Inside a moving carriage a thin steel cover strip, 11 mm wide, is lifted over a slot and has to be laid down again at each end with 1 N or more. Lengths are from the carriage's middle and heights from the cylinder's axis. The strip slopes down from 31 mm at 35 mm along and is flat from 58 mm, its top then at 26.5 mm. Above it the carriage has a flat underside at 34.5 mm, with two holes 2.5 mm in diameter and 4 mm deep at 50 and 54 mm along. A snap tab of the end cap fills the space beyond 56.4 mm from 33.2 mm up, and the carriage ends at 65.5 mm. The strip slides past at up to 1 m/s. 10,000 a year.

The part must be a spring and a sliding shoe in one, with no room for a separate coil. Moulded acetal does both.

I make it a hairpin, 6 mm wide and 1.9 mm thick. Its upper leg lies on the carriage and ends at 55.8 mm, short of the snap tab. The back turns down at 47.5 mm, and the lower leg runs out under the tab to touch the strip at 62.5 mm, where the strip is already flat. The foot is rounded, and its tip turns up so that it rides over the strip both ways.

When free, the foot reaches 0.6 mm below the strip's top. I estimate that this preload gives 2.6 N, at 0.4 % of strain, to be tested. That is the force when new. Acetal that is held bent loses about half of its force over some months, which leaves about 1.3 N, 0.3 N above the need. That sets the thickness, as the force grows with its cube: a hairpin 1.5 mm thick starts at 1.3 N and keeps about 0.65 N, 0.35 N short of the need.

Two pegs, 0.1 mm oversize, press into the holes. Two keep it from turning. The strip pushes the foot up 6.7 mm beyond the end of the upper leg, which pries at the inner peg, 5.8 mm behind that end, with 3 N. The press fit holds that: even at 5 MPa of pressure and a friction of 0.2, 3 mm of peg in its hole holds over 20 N. It is moulded on its side, so the hairpin needs no slide.

The model, in CadQuery:

```python
"""Strip hold-down. A hairpin spring that lays the strip down again with an estimated 2.6 N when new, at 0.4 % of strain, and about 1.3 N once the acetal has relaxed. It is drawn free, so its foot reaches through the strip by its preload."""

import cadquery as cq

MOULD_DRAFT = 0.6
BARREL_W = 53
TOP = BARREL_W / 2
STRIP_T = 0.15
STRIP_RECESS = 0.15
STRIP_Z = TOP - STRIP_RECESS
RIB_Z = 34.5
PEG_X, PEG_D, PEG_L, PEG_GRIP = (50, 54), 2.5, 3.5, 0.1
SHOE_W, SHOE_T, SHOE_BACK_X, SHOE_PAD_X, SHOE_KNEE_Z, SHOE_TOUCH_X, SHOE_PRELOAD = 6, 1.9, 47.5, 55.8, 30, 62.5, 0.6


def outline(corners):
    """A sketch through corners (u, v) or (u, v, radius)."""
    points = [corner[:2] for corner in corners]
    sketch = cq.Sketch().polygon([*points, points[0]])
    for u, v, *radius in corners:
        if radius:
            sketch = sketch.reset().vertices(cq.selectors.NearestToPointSelector((u, v, 0))).fillet(radius[0])
    return sketch.reset()


back, knee, touch, upright = SHOE_BACK_X, SHOE_KNEE_Z, STRIP_Z + STRIP_T - SHOE_PRELOAD - 0.2, SHOE_T + 0.1
profile = outline([(SHOE_PAD_X, RIB_Z), (back, RIB_Z, 2), (back, knee, 2), (SHOE_TOUCH_X, touch, 3), (SHOE_TOUCH_X + 2.5, touch + 1.1),
                   (SHOE_TOUCH_X + 1.9, touch + 1 + SHOE_T), (SHOE_TOUCH_X, touch + upright, 1.5), (back + SHOE_T, knee + upright - 0.6, 0.6),
                   (back + SHOE_T, RIB_Z - SHOE_T, 0.6), (SHOE_PAD_X, RIB_Z - SHOE_T)])
shoe = cq.Workplane("XZ").placeSketch(profile).extrude(SHOE_W / 2, both=True, taper=MOULD_DRAFT)

# two pegs keep it from turning, and their press fit keeps them in against the spring
pegs = (
    cq.Workplane("XY", origin=(0, 0, RIB_Z - 0.5))
    .pushPoints([(x, 0) for x in PEG_X])
    .circle((PEG_D + PEG_GRIP) / 2)
    .extrude(PEG_L + 0.5)
)
shoe = shoe.union(pegs).faces(">Z").edges().chamfer(0.3)

result = shoe
```
